- Lies between a drone's lamp board and its aluminium heat sink; passes 10 W and keeps the board's vias, at up to 10 V, off the metal.
- Datum: centre of the board. The board is round, 36 mm across; the sink's recess is 37.4 mm across.
- Three M2 screws clamp the stack on a 14 mm radius, at 90°, 210° and 330°.
- Cables pass through an 11 x 4 mm slot centred 2 mm below the middle (y = -2).
- The temperature step across it should stay below 5 K.
- The sink may reach 95 °C.
- It has to stay in place while the board is laid on by hand.

Solder mask alone is a thin barrier between live vias and metal, so the pad must insulate even under screw pressure. I choose filled silicone on glass cloth; the cloth resists being cut by via edges.

Thickness is a trade between insulation and heat. At 0.2 mm, with about 970 mm² of area and a 1 W/m K grade, 10 W makes a step of 10 x 0.0002 / (1 x 0.00097) = 2 K in the silicone itself. A pad of 1 mm would make 10 K. Contact at the two faces comes on top, and in so thin a pad it can outweigh the rest: plain cloth pads of about 1 W/m K come to some 7 K cm²/W in all at moderate pressure, which makes 10 x 7 / 9.7 = 7 K, too much. So I buy a better-filled grade of the same thickness by its whole thermal impedance: at most 4 K cm²/W under the screws' pressure, sticky face included, which makes 10 x 4 / 9.7 = 4.1 K.

The outline is the full 36 mm of the board, so no via is left uncovered. Three 2.2 mm holes clear the screws, and the slot matches the cable way. The sheet is die-cut, with one sticky face that holds it on the sink during assembly.

The model, in CadQuery:

```python
"""Lamp thermal pad. Filled silicone on glass cloth: it passes the lamp board's heat and keeps its vias off the sink"""

import math
import cadquery as cq

LAMP_BOARD_D = 36
LAMP_SCREW_R = 14
LAMP_SCREW_ANGLES = (90, 210, 330)
LAMP_PAD_T, LAMP_HOLE_D = 0.2, 2.2
LAMP_SLOT = (11, 4)
LAMP_SLOT_Y = -2


def polar(r, degrees):
    return (r * math.cos(math.radians(degrees)), r * math.sin(math.radians(degrees)))


LAMP_SCREWS = [polar(LAMP_SCREW_R, a) for a in LAMP_SCREW_ANGLES]


def lamp_slot():
    long, wide = LAMP_SLOT
    return (
        cq.Workplane("XY")
        .center(0, LAMP_SLOT_Y)
        .rect(long, wide)
        .extrude(LAMP_PAD_T)
        .edges("|Z")
        .fillet(wide / 2 - 0.2)
    )


pad = (
    cq.Workplane("XY")
    .circle(LAMP_BOARD_D / 2)
    .pushPoints(LAMP_SCREWS)
    .circle(LAMP_HOLE_D / 2)
    .extrude(LAMP_PAD_T)
    .cut(lamp_slot())
)

result = pad
```
